Where the signal lead leaves a motor's encoder cover we need a seal to IP65, 10,000 a year.

The lead is round, 6.5 mm over its jacket. It passes through the middle of a smooth metal bore, 9.5 mm in diameter. The seal sits in the top 3.2 mm of that bore. Below it is the flat flange of a ferrule crimped to the lead; above it is a flat plate with a 7 mm hole, screwed down hard on the rim. A pull on the lead presses the ferrule's flange against this part, and this part against the plate.

It is slid along the lead and pressed in by hand. The cover reaches about 100 °C, and the lead may move a little as the vehicle shakes.

The seal has to press on the jacket and on the bore at once, in a room that is closed on all sides. Silicone stands 100 °C and stays soft, and a small bush like this is pressed and cured in a shut mould.

A plain thick bush would fill the room and could not be squeezed, since rubber does not lose volume. So the body has a thin wall, 1 mm in a 1.5 mm gap, and carries one bead inside and one outside at mid-length. Across the beads it measures 1.9 mm, which the gap squeezes by 21%. The whole section fills about 85% of the room, so the rubber has somewhere to go.

The length is the full 3.2 mm, which keeps the bush upright between flange and plate. Both ends are alike, so it cannot go in upside down.

CAD program (CadQuery, mm):

```python
"""Encoder grommet. A bush with one bead inside and one outside."""

import cadquery as cq

BUSH_SEAT_D, BUSH_L, BUSH_WALL, BUSH_BEAD_L = 9.5, 3.2, 1, 0.3  # its beads are squeezed by 21%, and it fills its seat to 85%
ENCODER_D = 6.5
LEAD_GRIP = 0.2  # the inner bead is this much tight on the lead, and the outer one in the bore, all round

middle, flat = (BUSH_SEAT_D + ENCODER_D) / 4, BUSH_BEAD_L / 2
bead = (BUSH_SEAT_D - ENCODER_D) / 4 + LEAD_GRIP
side = [(BUSH_WALL / 2, 0), (BUSH_WALL / 2, -BUSH_L / 4), (bead, flat - BUSH_L / 2), (bead, -flat - BUSH_L / 2), (BUSH_WALL / 2, -BUSH_L * 3 / 4), (BUSH_WALL / 2, -BUSH_L)]
grommet = (
    cq.Workplane("XZ")
    .polyline([(middle + r, z) for r, z in side] + [(middle - r, z) for r, z in side[::-1]])
    .close()
    .revolve(360, (0, 0), (0, 1))
)

result = grommet
```
